- Upper plate of a drone's arm frame. It ties together twelve upright clamps that hold six arm spars; a deck ties them below, 45 mm down.
- Datum: aircraft centre. Arms at 30, 90, 150, 210, 270 and 330°.
- Clamps at radii of 106 and 200 mm, each 54 mm across the arm and 6 mm thick. M3 screws at their middle and 23.5 mm to either side go down to the deck.
- Two clamps have an eye, 14 × 6 mm in plan, which rises past the plate at (11.75, 106) and (−11.75, −106).
- Eight press-in M4 posts with 7.1 mm shanks carry the roof: radius 96 at 60, 120, 240 and 300°; radius 176 at 30, 150, 210 and 330°.
- Leads are plugged from above into a board inside a radius of 70 mm.
- Load: 82 N upward on each arm, at a radius of 840 mm.
- 50 a year, inside the hull.

At the inner clamp the plates take over each arm's moment: 82 × 0.73 = 60 N m. Between two plates some 46 mm apart, that is 1.3 kN in the plane of this one. So it can be thin, provided it is flat and continuous from arm to arm.

I cut it by laser from 1.5 mm 6061-T6 and anodise it. All the holes come in the same cut, so they match the clamps without a jig.

A ring from 84 to 116 mm radius joins six fingers, 55 mm wide, that end 6 mm beyond the outer clamps' middle. The open centre leaves the board's plugs in reach. Between its two clamps each finger has a window of 42 × 30 mm to save weight. The 25 mm left beside it sees at most 1,300 / 37.5 = 35 MPa. Between the fingers the ring also bends, and I put it at roughly 60 MPa, far below yield.

Slots with 0.3 mm of play let the two eyes through. The 3.4 mm screw holes leave room for the clamps' scatter.

CAD program (build123d, mm):

```python
"""Top ring."""

import math
from build123d import *

AZIMUTHS = (30, 90, 150, 210, 270, 330)
BASE_SCREW_R = 96
PLATE = 1.5
CLAMP_W = 54
CLAMP_T = 6
CLAMP_SCREWS = 47
CLAMP_RS = (106, 200)
SLOT_PLAY = 0.3
EYE_W = 14
RING_BORE, RING_R, FINGER_R = 84, 116, 206  # open over the power board's plugs
POST_R = 176
POST_D = 7.1
POST_AZIMUTHS = (30, 150, 210, 330)


def polar(radius, degrees):
    return radius * math.cos(math.radians(degrees)), radius * math.sin(math.radians(degrees))


CLAMPS = [Rot(0, 0, a) * Pos(r, 0, 0) for a in AZIMUTHS for r in CLAMP_RS]
CLAMP_HOLES = [tuple((clamp * Pos(0, s * CLAMP_SCREWS / 2, 0)).position)[:2] for clamp in CLAMPS for s in (-1, 0, 1)]
BRIDLED = [k * len(CLAMP_RS) for k, a in enumerate(AZIMUTHS) if a % 180 == 90]  # which of the clamps have an eye
EYES = [CLAMPS[k] * Pos(0, -CLAMP_SCREWS / 4, 0) for k in BRIDLED]
BASE_POSTS = [polar(BASE_SCREW_R, a) for a in (60, 120, 240, 300)]
ROOF_POSTS = [polar(POST_R, a) for a in POST_AZIMUTHS]

with BuildPart() as ring:
    with BuildSketch():
        Circle(RING_R)
        with PolarLocations(FINGER_R / 2, 6, AZIMUTHS[0]):
            RectangleRounded(FINGER_R, CLAMP_W + 1, 4)
        Circle(RING_BORE, mode=Mode.SUBTRACT)
        with PolarLocations(143, 6, AZIMUTHS[0]):
            RectangleRounded(42, 30, 8, mode=Mode.SUBTRACT)
        with Locations(*EYES):
            Rectangle(CLAMP_T + SLOT_PLAY, EYE_W + SLOT_PLAY, mode=Mode.SUBTRACT)
        for points, d in ((CLAMP_HOLES, 3.4), (BASE_POSTS + ROOF_POSTS, POST_D)):
            with Locations(*points):
                Circle(d / 2, mode=Mode.SUBTRACT)
    extrude(amount=PLATE)

result = ring.part
```
